Design the piston of a hydraulic brake caliper.

- It runs in a blind bore, 26 mm H7 and 27 mm deep. The last 6 mm are relieved to 27.5 mm.
- Measured from the mouth, a dust seal lies at 1.5 to 3.5 mm (free bore 25.6 mm) and a pressure seal at 5.5 to 9 mm (free bore 25.4 mm).
- It goes in from the mouth, closed end first, through both seals.
- Pushed fully home, it must touch the pad's flat steel backing, 0.5 mm outside the mouth. Fluid must still reach its whole end.
- It advances about 7 mm as pads and disc wear, or 11 mm if worn pads close with no disc between them. The pressure seal must stay on its full diameter.
- 70 bar of DOT 4 behind it, so about 3,700 N onto the pad.
- The pad gets hot; little of that heat should reach the fluid.
- Salt water and brake dust at the mouth. 40,000 a year.

The piston is a cup, open toward the pad, so only a ring touches the hot side. It is turned from 6061-T6, with the running face and hollow in one chucking, then hard anodised against wear and polished to Ra 0.2 for the seals.

It measures 25.92 mm, 0.08 under the bore. The 20 mm hollow, 23 mm deep, leaves a 3 mm wall: 7 MPa x 13 / 3 = 30 MPa of hoop stress. The rim has about 190 mm² of contact, so 3,700 N presses with 20 MPa.

It is 27.5 mm long and reaches the backing from the bore's floor. A 10 mm pip, 0.5 mm high, keeps the rest of the end off the floor, so fluid acts on all of it.

The closed end tapers at 20° over 1.5 mm to 24.8 mm, smaller than both seals' free bores, so it enters without cutting them. From home, the full diameter stays under the pressure seal for 16 mm of travel.

The model, in OpenSCAD:

```openscad
// Piston. A cup, open toward the pad; the pip keeps it off the bore's floor.
//
// z runs from the rim toward the closed end; with the piston home, the bore's mouth is at z = 0.5.

$fn = 96;

PISTON_D = 25.92;
PISTON_L = 27.5;
PISTON_BORE = 20;
PISTON_DEEP = 23;
PISTON_PIP = [10, 0.5];
PISTON_LEAD = 1.5;

PISTON_PROFILE = [
    [0, PISTON_L],
    [PISTON_PIP[0] / 2, PISTON_L],
    [PISTON_PIP[0] / 2 + PISTON_PIP[1], PISTON_L - PISTON_PIP[1]],
    [PISTON_D / 2 - PISTON_LEAD * tan(20), PISTON_L - PISTON_PIP[1]],
    [PISTON_D / 2, PISTON_L - PISTON_PIP[1] - PISTON_LEAD],
    [PISTON_D / 2, 0.3],
    [PISTON_D / 2 - 0.3, 0],
    [PISTON_BORE / 2, 0],
    [PISTON_BORE / 2, PISTON_DEEP],
    [0, PISTON_DEEP]
];

module piston() {
    rotate_extrude()
        polygon(PISTON_PROFILE);
}

piston();
```
